A small brass water pump has a fixed relief valve in a side bore, and this part closes that bore. It also seats the valve's spring, guides the poppet and limits its lift. Depths run inward from the pump's flat outer face.

- Bore: G3/8 thread, 12.5 mm deep, then plain and 15.25 mm across.
- Poppet: stem 4.9 mm across. Its end is 6 mm deep when the valve is shut, and it must stop after lifting 2 mm.
- Spring: 11 mm outside, 1.4 mm wire. Its outer end must rest 14 mm deep; it pushes with 41 N there, and 54 N at full lift.
- Sealing: a bonded washer on the flat face, 17.3 × 23.8 mm and 2 mm thick.
- Inside is water or glycol at the pump's inlet pressure, from -10 to 40 °C.
- Fitted once, with a spanner; the spring is not adjustable.
- Quantity: 3,000 a year.

All the working faces are round and share one axis, so this is a lathe part. I turn it from 24 mm hexagon bar in C360 brass: the bar gives the spanner flats for nothing, and the metal matches the pump.

The hexagon's underside clamps the 23.8 mm washer over its full width. Since the washer sets how far the cap goes in, all depths are cut from that shoulder, and the spring's load needs no adjusting. Behind the thread is a relief groove, so that the thread doesn't bind before the washer is tight.

The nose is 11 mm across, like the spring, and ends 14 mm deep. A blind 5 mm hole in it takes the stem with 0.1 mm of play. The stem is 8 mm into the hole when the valve is shut, enough to keep the cone straight, and it meets the bottom, 4 mm deep, after 2 mm of lift.

The model, in build123d:

```python
"""Relief cap."""

from build123d import *

G38 = (16.66, 1.337, 15.25)
RUN_OUT = 2.5
FLAT = 38
WIDTH = 18
PLATE = 8
PACK_Z = 38
PORT_Z = PACK_Z + PLATE + WIDTH / 2
RELIEF_SEAT = Vector(-4, 34, PORT_Z)
RELIEF_LIFT = 2
RELIEF_AF = 24
CAP_SEAL, CAP_THREAD, CAP_HEX = 2, -10, 10  # the relief cap's shoulder, thread and head, from the body's face
STEM = 5
POPPET_L = 36
SPRING_Z = 4
SPRING_L = 24
SPRING_D = 11


def hexagon(flats, z0, z1, mode=Mode.ADD):
    with BuildSketch(Plane.XY.offset(z0)) as s:
        RegularPolygon(flats / 2, 6, major_radius=False)
    extrude(s.sketch, z1 - z0, mode=mode)


def turned(*profile, mode=Mode.ADD):
    """A round body from its (diameter, z) corners."""
    with BuildSketch(Plane.XZ) as s:
        Polygon(*[(d / 2, z) for d, z in profile], align=None)
    revolve(s.sketch, Axis.Z, mode=mode)


CAP_NOSE, CAP_GUIDE = (RELIEF_SEAT.X - FLAT + by for by in (SPRING_Z + SPRING_L, POPPET_L + RELIEF_LIFT))

d, neck = G38[0], CAP_SEAL - RUN_OUT
with BuildPart() as p:
    hexagon(RELIEF_AF, CAP_SEAL, CAP_HEX)
    turned((STEM, CAP_NOSE), (SPRING_D, CAP_NOSE), (SPRING_D, CAP_THREAD), (d - 2, CAP_THREAD), (d, CAP_THREAD + 1), (d, neck), (d - 2, neck), (d - 2, CAP_SEAL), (0, CAP_SEAL), (0, CAP_GUIDE), (STEM, CAP_GUIDE))

result = p.part
```
